Where the power lead enters the small hood on top of a servo motor, the gap round it has to be closed and the lead kept off hard edges.

- Lead: 6 mm, level, its centre 4.2 mm above the motor's flat top.
- Hood: its front wall is 1.3 mm thick. The doorway in it is 7.8 mm wide, with a round top centred on the lead, and open at the foot, since the hood is lowered over the lead.
- Inside, a rib stands 1.35 mm behind the wall. To each side of the lead's centre 7.3 mm is free up to a height of 2.4 mm; from there the room narrows evenly to 4.1 mm at its ceiling, 8.7 mm up.
- A separate sleeve takes the lead's pull; this part only has to stay where it is.
- The motor's top may reach 110 °C. Protection is IP40.
- It is threaded on the lead before the connector is fitted.

The hood comes down from above, so the bush has the doorway's shape: a round top on straight sides, with a flat foot that stands on the motor. Silicone bears the 110 °C below it.

The body is 8.2 mm wide for the 7.8 mm doorway, and the hole 5.8 mm for the 6 mm lead. Between them the rubber is pressed from 1.2 to 0.9 mm, which closes the gap all round the arch.

Two flanges 1.4 mm apart hold the wall. The outer one is 9.8 mm wide and 0.9 mm thick. The inner one is a plain rectangle, 10.4 mm wide, 5.7 mm high and 1.1 mm thick, that fits under the hood's sloping sides and between wall and rib, so the bush can't be pulled out or pushed in. A short bead in front supports the lead where it starts to bend.

The model, in build123d:

```python
"""Power bush. Z runs along the lead, toward the shaft end; the hood's front wall lies between Z = 0 and the inner flange."""

from build123d import *

HOOD_H = 10
HOOD_WALL = 1.3
HOOD_MOUTH_R = 3.9
POWER_D, POWER_H = 6, 4.2
BUSH_R, BUSH_T, BUSH_BEAD = 4.9, 0.9, 0.8
BUSH_INSIDE = 1.2
RUBBER_SQUEEZE = 0.2
UP = (Align.CENTER, Align.CENTER, Align.MIN)


def level(z):
    return Plane.XY.offset(z)


def arch(radius, height):
    """A round-topped doorway that stands on Y = 0, with its centre at that height."""
    with BuildSketch() as door:
        Rectangle(2 * radius, height, align=(Align.CENTER, Align.MIN))
        with Locations((0, height)):
            Circle(radius)
        Rectangle(2 * radius, radius, align=(Align.CENTER, Align.MAX), mode=Mode.SUBTRACT)
    return door.sketch


with BuildPart() as part:
    extrude(arch(BUSH_R, POWER_H), BUSH_T)
    fillet(part.edges().group_by(Axis.Z)[-1].filter_by_position(Axis.Y, 1, HOOD_H), 0.25)
    with Locations((0, POWER_H, BUSH_T)):
        Cone(POWER_D / 2 + BUSH_BEAD, (POWER_D + BUSH_BEAD) / 2, BUSH_BEAD, align=UP)  # bead round the lead
    extrude(arch(HOOD_MOUTH_R + RUBBER_SQUEEZE, POWER_H), -HOOD_WALL - BUSH_INSIDE)
    with BuildSketch(level(-HOOD_WALL - 0.1)):
        Rectangle(2 * BUSH_R + 0.6, POWER_H + 1.5, align=(Align.CENTER, Align.MIN))
    extrude(amount=0.1 - BUSH_INSIDE)
    with Locations((0, POWER_H)):
        Hole((POWER_D - RUBBER_SQUEEZE) / 2)

result = part.part
```
